A robot's wrist swings in a fork, and this part is its pivot on one side. A drive shaft of 8 mm also passes through it, turning at up to 5,250 rpm. Taking distances outward from the wrist's centre, the aluminium wrist has a 30 mm bore that ends at a flat face at 36 mm, where an O-ring lies, in a recess 47 mm across. A 30 × 47 × 9 ball bearing in the fork occupies 46 to 55 mm. It must be free to float endwise, because the other side locates the wrist. The drive shaft's two 8 × 16 × 5 bearings start at 24 and 50 mm, and its 8 × 14 × 4 lip seal at 44 mm keeps grease in. The fork's inner face is at 45 mm. The pivot takes about 600 N across its axis; 1,500 are made yearly.

One turned piece can locate everything: wrist, fork bearing, shaft bearings and seal. That keeps the drive shaft on the swing axis. C45 bar suits the bearing seats, and it is oiled against rust.

A 29.96 mm spigot centres the part in the wrist. A flange, 46 mm across and 4 mm thick, closes on the O-ring. Six M3 screws on a 39 mm circle hold it, and their heads end at 43 mm, 2 mm short of the fork.

The outer journal is 29.99 mm, so the fork bearing slides on it. Its shoulder stands at 45 mm, 1 mm behind the bearing, which leaves room to float.

Inside, 16.03 mm seats at both ends take the shaft's bearings with room for bonding compound, and a 14 mm seat holds the seal behind the outer one. About 7 mm of wall remains under the fork bearing. With 600 N at 10.5 mm from the flange, bending stays under 3 MPa, so the bearings set the sizes.

The model, in build123d:

```python
"""Trunnion."""

import math
from typing import NamedTuple
from build123d import *

Z = Vector(0, 0, 1)
PITCH = {3: 0.5, 4: 0.7, 5: 0.8, 6: 1, 8: 1.25, 10: 1.5, 12: 1.75}
CLEARANCE = {3: 3.4, 4: 4.5, 5: 5.5, 6: 6.6, 8: 9, 10: 11, 12: 13.5, 16: 18}
COUNTERBORE = {3: 6, 4: 8, 5: 10, 6: 11, 8: 15, 10: 18}
SEMS = "Sems screw"  # ISO 10644: a cap screw whose washers are captive
WASHERS = {  # bore, outside, thickness
    "Washer M4": (4.3, 9, 0.8), "Washer M5": (5.3, 10, 1), "Washer M6": (6.4, 12, 1.6), "Washer M12": (13, 24, 2.5), "Spring washer M5": (5.3, 10, 0.5),
    "Wide washer M3": (3.2, 12, 1), "Thick washer M5": (5.3, 15, 2), "Wide washer M6": (6.4, 18, 1.6), "Hardened washer M10": (10.5, 20, 2), "Insulating washer": (6.5, 21, 3),
}


class Cut(NamedTuple):
    """A machined feature. It goes in from its spots against `out`; a pass is the floor that a cutter leaves along them."""

    name: str
    kind: str  # drill, tap, ream, bore or pass
    spots: list
    out: Vector
    d: float
    depth: float
    lead: float = 0  # chamfer at the mouth of a seat
    cored: float = 0  # diameter that is open before the cut
    above: float = 0  # metal over the mouth
    fine: float = 0  # pitch of a thread that isn't coarse

    def pitch(self):
        return self.fine or PITCH[self.d]

    def moved(self, place):
        return self._replace(spots=[at(place, p) for p in self.spots], out=way(place, self.out))


class Bolts(NamedTuple):
    """Like screws, their heads or washers on `seats`, that pass through `grip` of metal into a thread."""

    name: str
    size: int
    length: int
    seats: list
    out: Vector
    grip: float
    sunk: float = 0
    head: str = "Cap screw"
    washers: tuple = ()

    def moved(self, place):
        return self._replace(seats=[at(place, p) for p in self.seats], out=way(place, self.out))

    def lift(self, count=None):
        return sum(WASHERS[washer][2] for washer in self.washers[:count])

    def stack(self):
        """Loose washers and screw, from the work outward: each piece with its places."""
        loose = () if self.head == SEMS else self.washers
        return [(piece, shifted(self.seats, self.out * self.lift(k))) for k, piece in enumerate([*loose, screw_name(self)])]

    def through(self):
        d = WASHERS[self.washers[0]][1] + 1 if self.washers else COUNTERBORE[self.size]
        sunk = [Cut(f"{self.name} counterbores", "bore", shifted(self.seats, self.out * self.sunk), self.out, d, self.sunk)] if self.sunk else []
        return sunk + [Cut(f"{self.name} holes", "drill", self.seats, self.out, CLEARANCE[self.size], self.grip + 0.5)]

    def tapped(self, wall=0):
        depth = max(self.length - self.lift() - self.grip, wall + 0.5) + 2 * PITCH[self.size]
        return [Cut(f"{self.name} threads", "tap", shifted(self.seats, self.out * -self.grip), self.out, self.size, depth)]


def screw_name(bolts):
    return f"{bolts.head} M{bolts.size}x{bolts.length}"


def at(place, *point):
    return (place * Pos(Vector(*point))).position


def way(place, direction):
    return at(place, direction) - place.position


def shifted(points, by):
    return [Vector(p) + by for p in points]


def polar(radius, degrees, z=0):
    return Vector(radius * math.cos(math.radians(degrees)), radius * math.sin(math.radians(degrees)), z)


def ring(circle, count, z, first=0):
    return [polar(circle / 2, first + 360 * k / count, z) for k in range(count)]


def outline(points, radius=0):
    """A polygon with round corners; a third number at a point is its own radius."""
    with BuildSketch() as sketch:
        area = sum(a[0] * b[1] - a[1] * b[0] for a, b in zip(points, points[1:] + points[:1]))
        Polygon(*[p[:2] for p in (points if area > 0 else points[::-1])], align=None)
        for u, v, r in ((*p, radius)[:3] for p in points):
            if r:
                fillet(sketch.vertices().sort_by_distance((u, v, 0))[0], r)
    return sketch.sketch


def corners(profile):
    """The points (r, z) of a turned profile; a third number at a point is its chamfer."""
    points = []
    for before, p, after in zip(profile[-1:] + profile, profile, profile[1:] + profile[:1]):
        if len(p) == 2:
            points.append(p)
            continue
        for q in (before, after):
            share = p[2] / math.dist(p[:2], q[:2])
            points.append((p[0] + (q[0] - p[0]) * share, p[1] + (q[1] - p[1]) * share))
    return points


def turned(profile):
    """Half the section of a piece that is revolved about z."""
    return Plane.XZ * outline(corners(profile))


def pilot(cut):
    """Diameter and full depth of the drill under a hole."""
    if cut.kind == "tap":
        return round(cut.d - cut.pitch() + 0.01, 1), cut.depth + 2 * cut.pitch()
    return (round(cut.d - 0.2, 1), cut.depth + 1) if cut.kind == "ream" else (cut.d, cut.depth)


def swept(cut):
    """The room that a machined feature takes out."""
    if cut.kind == "pass":
        floor = Plane(cut.spots[0], z_dir=cut.out)
        path = [floor.to_local_coords(p) for p in cut.spots]
        with BuildSketch() as track:
            for a, b in zip(path, path[1:]):
                with Locations(((a.X + b.X) / 2, (a.Y + b.Y) / 2)):
                    SlotCenterToCenter((b - a).length, cut.d, rotation=math.degrees(math.atan2(b.Y - a.Y, b.X - a.X)))
        return [Solid.extrude(floor * face, cut.out * cut.depth) for face in track.faces()]
    r = cut.d / 2
    profile = [(0, cut.above), (r + cut.lead, cut.above)]
    profile += [(r + cut.lead, 0)] * bool(cut.lead and cut.above) + [(r, -cut.lead)] * bool(cut.lead) + [(r, -cut.depth)]
    if cut.kind == "bore":
        profile.append((0, -cut.depth))
    else:
        d, depth = pilot(cut)
        profile += [(d / 2, -cut.depth), (d / 2, -depth)] * (d < cut.d) + [(0, -depth - d / 2 * math.tan(math.radians(20)))]
    tool = Solid.revolve(Face(Wire.make_polygon([(u, 0, v) for u, v in profile])), 360, Axis.Z)
    return [Plane(p, z_dir=cut.out) * tool for p in cut.spots]


def machine(cuts):
    """Takes holes, seats and faces out of the piece that is being built."""
    add([room for cut in cuts for room in swept(cut)], mode=Mode.SUBTRACT)


FIT = 0.04
BOND = 0.03  # play of the drive shaft's bearing rings, which are set in retaining compound
FORK_GAP = 45
FORK_BEARING, FORK_BEARING_Z = (30, 47, 9), FORK_GAP + 1  # 6906: it slides on the trunnion, as the fork's other side locates the wrist
TRUNNION_SHOULDER = FORK_BEARING_Z - 1  # stands back, so that the bearing floats both ways
SMALL_BEARING = (8, 16, 5)  # 688
BEARING_AT = (24, 50)  # along the drive shaft from the wrist centre
TRUNNION_D = 30
TRUNNION_FLANGE = 46
TRUNNION_SEAT = 36
SHAFT_SEAL, CROSS_SEAL_Z = (8, 14, 4), 44  # a lip seal on the drive shaft keeps the wrist's grease in
BEARINGS_END = BEARING_AT[1] + SMALL_BEARING[2]
SEAT_R = (SMALL_BEARING[1] + BOND) / 2
BEARING_BORE = [(SEAT_R, BEARINGS_END, 0.4), (SEAT_R, BEARING_AT[1]), (SHAFT_SEAL[1] / 2, BEARING_AT[1], 0.3), (SHAFT_SEAL[1] / 2, CROSS_SEAL_Z), (6, CROSS_SEAL_Z),
                (6, BEARING_AT[0] + 5), (SEAT_R, BEARING_AT[0] + 5), (SEAT_R, BEARING_AT[0], 0.4)]
TRUNNION = [((TRUNNION_D - FIT) / 2, BEARING_AT[0], 0.5), ((TRUNNION_D - FIT) / 2, TRUNNION_SEAT), (TRUNNION_FLANGE / 2, TRUNNION_SEAT, 0.3), (TRUNNION_FLANGE / 2, 40, 0.3), (16.2, 40),
            (16.2, TRUNNION_SHOULDER), (FORK_BEARING[0] / 2 - 0.005, TRUNNION_SHOULDER), (FORK_BEARING[0] / 2 - 0.005, BEARINGS_END, 0.5), *BEARING_BORE]
TRUNNION_BOLTS = Bolts("trunnion", 3, 10, ring(39, 6, 40, 30), Z, 4)
profile = TRUNNION
cuts = TRUNNION_BOLTS.through()

with BuildPart() as piece:
    revolve(turned(profile), Axis.Z)
    if cuts:
        machine(cuts)

result = piece.part
```
